We need the sheet from which a motor's stator core is stacked. The stack is 30.1 mm long, and we build 5,000 a year. All radii are from the motor's axis.

Inside, the stack slides on a 22.94 mm tube with room for retaining compound. A 2 mm pin at radius 11.5 mm, in line with the middle of one coil, stops it turning under 4.3 N m. Outside, magnets turn with their faces at radius 27 mm; the air gap should be 0.5 mm.

Twelve coils stand evenly round the core. Each is 1.6 mm thick on either flank, lies between radii 15.7 and 24.35 mm, and is wound in place from 0.53 mm wire. A 0.2 mm insulating coat goes under it. Each coil must link about 0.25 mWb, alternating at up to 980 Hz.

At 980 Hz solid steel would heat up, so the sheet is 0.35 mm M270-35A, 86 to a stack. The strip comes coated with bonding varnish, which later joins the stack without rivets or welds. At 430,000 a year a stamping die is the clear choice.

The teeth are 5 mm wide: 0.25 mWb over 5 x 30.1 mm is about 1.7 T, close to what the steel carries well. The yoke behind them takes half of that flux and is 2.9 mm thick behind the slots.

The outside is 53 mm, for the 0.5 mm gap. Shoes widen each tooth towards the magnets. They begin at radius 24.5 mm and slope outward, so coat and coil just fit below them. Between the shoes a 2 mm opening lets the wire in. The slot's inner corners have 0.3 mm radii.

The bore is 23 mm. A 2.1 mm round notch for the pin lies under a tooth, where the yoke has most steel behind it.

The part in build123d (millimetres):

```python
"""Lamination."""

import math
from build123d import *

PIN_D = 2
TEETH, CORE_D, CORE_BORE, YOKE_D = 12, 53, 23, 29
TOOTH_W, SLOT_OPENING, SHOE_R, SHOE_TIP, SLOT_CORNER_R = 5, 2, 24.5, 1, 0.3
SHEET_T = 0.35
NOTCH_D = PIN_D + 0.1


def polar(r, angle, z=0):
    return Vector(r * math.cos(math.radians(angle)), r * math.sin(math.radians(angle)), z)


def stator_slot():
    """The corners of the slot that lies along +x between two teeth; those inside the core come first and last."""
    along, across = polar(1, 180 / TEETH), polar(TOOTH_W / 2, 180 / TEETH - 90)
    root = along * math.sqrt(YOKE_D**2 - TOOTH_W**2) / 2 + across
    shoe = along * SHOE_R + across
    side = [(root.X, root.Y), (shoe.X, shoe.Y), (CORE_D / 2 - SHOE_TIP, SLOT_OPENING / 2), (CORE_D / 2 + SHOE_TIP, SLOT_OPENING / 2)]
    return [(x, -y) for x, y in side] + side[::-1]


def core_outline(coat=0):
    """The core seen from its end, with its slots narrowed by a coat."""
    with BuildSketch(mode=Mode.PRIVATE) as slot:
        Polygon(*stator_slot(), align=None)
        fillet(slot.vertices().sort_by(Axis.X)[:6], SLOT_CORNER_R)
        if coat:
            offset(amount=-coat)
    with BuildSketch(mode=Mode.PRIVATE) as outline:
        Circle(CORE_D / 2)
        with PolarLocations(0, TEETH, start_angle=180 / TEETH):
            add(slot.sketch, mode=Mode.SUBTRACT)
    return outline.sketch


with BuildPart() as lamination:
    extrude(core_outline(), -SHEET_T)
    # Bore, and the notch for the locking pin, under a tooth
    with BuildSketch():
        Circle(CORE_BORE / 2)
        with Locations((CORE_BORE / 2, 0)):
            Circle(NOTCH_D / 2)
    extrude(amount=-SHEET_T, mode=Mode.SUBTRACT)

result = lamination.part
```
